Housing of a spring-loaded collision clutch between a robot and its welding gun. Depths run down from its flat top face.

- Top: bolts under an insulating disc with a 34 mm recess, 2.5 mm deep. Four M5 x 65 screws pass up on a 26 x 52 mm rectangle; a 4 mm dowel sits at (26, -13) mm.
- Inside: a 49.9 mm piston, 30 mm long, its lower face at 37.5 mm, must stop after rising 5 mm. A 38 mm spring above it pushes up with 445 to 630 N.
- Bottom, at 54 mm: a cover with a 49.95 mm register, four M5 screws on a 52 x 26 mm rectangle, and a 4 mm dowel at (29.25, 0) mm.
- Side: a 25 mm square switch box on a face at x = -32.5 mm, centred at 13.5 mm, with M3 screws 16 mm apart across and 12 mm down. Its switch enters the wall, 10 mm wide and 13.3 mm high, and slides 1 mm each way.
- A rubber boot's 3 mm bead grips at 49 mm.
- Grease can be added. 1,000 yearly.

The case guides a sliding piston and hangs on a robot's wrist, so it is 6061-T6 aluminium, turned and milled from a sawn blank and hard anodised for wear.

The 50 mm bore ends 2.5 mm below the top face. That face is the piston's stop: 37.5 - 30 - 2.5 = 5 mm of lift. The crown can be thin where the piston's rim strikes, because the disc backs most of it there; the spigot thickens the middle to 4.5 mm.

Outside, 70 mm diameter with flats 65 mm apart gives faces 26 mm wide, which take the switch box and its gasket. The flats and four corner flutes end at 42 mm. Below them the case is round, so the boot's bead can seal in a 67 mm groove.

The cover's threads are 14 mm deep, so long screws can ease the spring's load on and off. The long screws' holes leave 1.3 mm of wall to the bore. I accept that, since the 33.9 mm register and the dowel take the shear. Two M6 ports let grease in.

The part in CadQuery (millimetres):

```python
"""Clutch case."""

import cadquery as cq

TIGHT = 0.02  # where a steel pin is pressed in
GAP = 0.1  # off the register's diameter, so that it enters the disc's recess
COARSE = {2: 0.4, 3: 0.5, 5: 0.8, 6: 1, 8: 1.25}
TAP_DRILL = {2: 1.6, 3: 2.5, 5: 4.2, 6: 5, 8: 6.8}
CLEAR = {2: 2.2, 3: 3.4, 5: 5.5, 6: 6.6, 8: 9}
CLOCK_D = 4
CLOCK_IN = 6.5
REGISTER_D = 34
REGISTER_H = 2
MOUNT_GRID = (26, 52)
COVER_GRID = MOUNT_GRID[::-1]
CASE_D, CASE_FLATS, RIB_H = 70, 65, 42
FLUTE_R, FLUTE_PCD = 5.5, 75
BUTTON_Z = 9
CASE_H, BORE_D, CROWN = 54, 50, 2.5
BEAD_D, BEAD_Z, BEAD_H = 67, 49, 3  # groove for the boot
COVER_TAP = 14
BOX_Z = 13.5
BOX_GRID = (16, 12)
BOX_TAP = 5.5
CASE_SLOT = (11.2, 19.5, 3.3)
SIDE = cq.Plane(origin=(-CASE_FLATS / 2, 0, -BOX_Z), xDir=(0, -1, 0), normal=(-1, 0, 0))
BOTTOM = cq.Plane(origin=(0, 0, -CASE_H), xDir=(1, 0, 0), normal=(0, 0, -1))
DISC_CLOCK, COVER_CLOCK = (COVER_GRID[0] / 2, -COVER_GRID[1] / 2), ((BORE_D + BEAD_D) / 4, 0)


def tapped_hole(places, d, depth):
    """A blind thread, drilled two pitches deeper."""
    return places.cboreHole(TAP_DRILL[d], d, depth, depth + 2 * COARSE[d])


register = REGISTER_D - GAP
case = (
    cq.Workplane("XZ")
    .polyline([
        (BORE_D / 2, -CASE_H), (CASE_D / 2, -CASE_H),
        (CASE_D / 2, -BEAD_Z - BEAD_H), (BEAD_D / 2, -BEAD_Z - BEAD_H), (BEAD_D / 2, -BEAD_Z), (CASE_D / 2, -BEAD_Z),
        (CASE_D / 2, 0), (register / 2, 0), (register / 2, REGISTER_H),
        (0, REGISTER_H), (0, -CROWN), (BORE_D / 2, -CROWN),
    ])
    .close()
    .revolve(360, (0, 0, 0), (0, 1, 0))
)
case = case.faces("<Z").edges(cq.selectors.RadiusNthSelector(0)).chamfer(1)
case = case.faces("<Z").edges(cq.selectors.RadiusNthSelector(-1)).chamfer(0.3)
case = case.faces(">Z").edges("%CIRCLE").chamfer(0.5)

# flats and flutes
case = (
    case.copyWorkplane(cq.Workplane("XY"))
    .rect(2 * CASE_D, 2 * CASE_D)
    .rect(CASE_FLATS, CASE_FLATS)
    .cutBlind(-RIB_H)
    .polarArray(FLUTE_PCD / 2, 45, 360, 4)
    .circle(FLUTE_R)
    .cutBlind(-RIB_H)
)

case = case.copyWorkplane(cq.Workplane("XY")).rarray(*MOUNT_GRID, 2, 2).hole(CLEAR[5])
case = tapped_hole(case.copyWorkplane(cq.Workplane(BOTTOM)).rarray(*COVER_GRID, 2, 2), 5, COVER_TAP)
case = (
    case.copyWorkplane(cq.Workplane("XY"))
    .pushPoints([DISC_CLOCK])
    .hole(CLOCK_D - TIGHT, CLOCK_IN + 0.5)
    .copyWorkplane(cq.Workplane(BOTTOM))
    .pushPoints([COVER_CLOCK])
    .hole(CLOCK_D - TIGHT, CLOCK_IN + 0.5)
)

# grease ports
case = case.copyWorkplane(cq.Workplane("XZ", origin=(0, -CASE_D / 2, -BUTTON_Z))).pushPoints([(0, 0)]).hole(6)

case = tapped_hole(case.copyWorkplane(cq.Workplane(SIDE)).rarray(*BOX_GRID, 2, 2), 3, BOX_TAP)
slot_w, slot_h, slot_r = CASE_SLOT
slot = cq.Workplane(SIDE).rect(slot_w, slot_h).extrude(-CASE_FLATS / 2).edges("|X").fillet(slot_r)
case = case.cut(slot)

result = case
```
